In a battery cabinet with two tiers, one upright member clamps each column of lying batteries from the open side and ties the shelf's edge to the top plate. Heights are in mm above the base's underside. Foam pads at 80 and 229 push outwards with 80 N each. Shelf and top plate have flat edges in one plane, with tapped M4 holes at 157.3 and 306.1. The base's flange, 20 high, has its inner face 3 mm further out and can bear 45 N outwards; cover screws pass behind that flange up to 9.3. The cover's side is 4.5 outside the shelf's plane and its top is at 314. Live blades begin 56 to one side of the member's middle and need 5 mm to steel. It comes off with a screwdriver whenever batteries are changed. 9,000 a year.

A plain flat bar does the job: 303 x 40 x 3 mm, punched from galvanised steel, with no bends.

Its thickness fills the 3 mm between the shelf's edge and the base's flange, so the lower end simply drops in behind the flange. It starts 10 up, clear of the cover screws, and is held over the next 10. Two screws are then enough.

Only 1.5 mm is left to the cover, so the heads must be sunk. A countersink 9 across over a 5 hole is 2 deep and fits within the bar.

The upper pad bends the bar most, near the middle of the 149 between the screws: 80 x 72 x 77 / 149 = 3,000 Nmm. Over a section modulus of 60 mm³ that is 50 MPa. The 40 width backs the pad and keeps the edge 36 from the nearest blade.

CAD program (CadQuery, mm):

```python
"""Strap. Holds one column of batteries on both tiers, and ties shelf and top plate together; y = 0 is its middle, z = 0 is the floor, 21 below the base's underside."""

import cadquery as cq

WIDTH = 187
HEIGHT = 336
FOOT_H = 21
COVER_T = 1
PAN_T = 1.5
INNER_X = WIDTH / 2 - COVER_T
BATTERY_W = 65
STRAP_W, STRAP_T, STRAP_SINK_D, STRAP_HOLE = 40, 3, 9, 5
STRAP_X, STRAP_ZS = INNER_X - PAN_T - STRAP_T, (FOOT_H + 10, HEIGHT - 2)  # its lower end stands behind the base's flange
CUSHION_T = 3
CUSHION_PLAY = 0.6
TRAY_H = 13.7
BAY_H = TRAY_H + 2 * BATTERY_W + CUSHION_PLAY + CUSHION_T
PAN_SCREW_UP = 8.5
PAN_ZS = [FOOT_H + k * (PAN_T + BAY_H) for k in range(3)]

STRAP_SCREWS = [(z + PAN_SCREW_UP, 0) for z in PAN_ZS[1:]]

strap = (
    cq.Workplane("XY", origin=(-STRAP_X - STRAP_T / 2, 0, STRAP_ZS[0]))
    .box(STRAP_T, STRAP_W, STRAP_ZS[1] - STRAP_ZS[0], centered=(True, True, False))
    .copyWorkplane(cq.Workplane("ZY", origin=(-STRAP_X - STRAP_T, 0, 0)))
    .pushPoints(STRAP_SCREWS)
    .cskHole(STRAP_HOLE, STRAP_SINK_D, 90)
)

result = strap
```
